In the neck of an animatronic elephant, two balance springs pull back on the head through eye bolts. Design the crosspiece that takes the eye bolts and passes their pull to the head's frame.

Datum: the middle plane of the head.

- Eye bolts: M12, one at 100 mm on each side, at the same height, running fore and aft. Each is adjusted with a nut and a 24 mm washer on the front face.
- Pull: up to 730 N rearward on each bolt.
- Frame: two upright steel plates, each 10 mm thick, with outer faces 19 mm from the middle plane. Each offers a straight vertical front edge, from 24 mm below the bolts' height to 20 mm above it.
- The nuts are turned with a spanner during service.
- Sheltered but humid. 24 a year.

The springs pull the crosspiece back against the two plate edges, so the welds mainly locate it and the edges take the force. What counts is bending of the overhang: from the plate's outer face to the bolt is 100 − 19 = 81 mm, and 730 N there makes 59 N m.

A flat bar 36 mm high and 10 mm thick has a section modulus of 600 mm³, which gives 99 MPa. S235 is enough and welds easily. The height of 36 mm leaves 6 mm above and below the washer, and the frame's edges back it over its whole height, with 6 mm to spare below and 2 mm above.

The holes are 13.5 mm, a clearance for M12. The ends run 18 mm past the hole centres, for a length of 236 mm, and the corners are rounded to 8 mm. It is flat with two holes, so laser cutting finishes it before welding and painting.

CAD program (build123d, mm):

```python
"""Spring bridge, drawn lying flat: x runs along its height, y across the head from the middle plane, and z forward from its rear face."""

from build123d import *

SPRING_Y = 100
EYE_BOLT = (12, 130, 25, 14)
BRIDGE_H = 36
BRIDGE_T = 10
CLEAR = {3: 3.4, 4: 4.5, 5: 5.5, 8: 9, 12: 13.5}
SIDES = {"Right": -1, "Left": 1}


def corners(w, h):
    return [(a * w / 2, b * h / 2) for a, b in ((1, 1), (-1, 1), (-1, -1), (1, -1))]


def rounded(points, radius):
    with BuildSketch() as sketch:
        add(Face(Wire.make_polygon(points if Face(Wire.make_polygon(points)).normal_at().Z > 0 else points[::-1])))
        fillet(sketch.vertices(), radius)
    return sketch.sketch


thickness = BRIDGE_T
outline = [rounded(corners(BRIDGE_H, 2 * SPRING_Y + BRIDGE_H), 8)]
holes = [(0, s * SPRING_Y, CLEAR[EYE_BOLT[0]]) for s in SIDES.values()]
windows = ()

with BuildPart() as part:
    with BuildSketch():
        for sketch in outline:
            add(sketch)
        for sketch in windows:
            add(sketch, mode=Mode.SUBTRACT)
        for x, y, d in holes:
            with Locations((x, y)):
                Circle(d / 2, mode=Mode.SUBTRACT)
    extrude(amount=thickness)

result = part.part
```
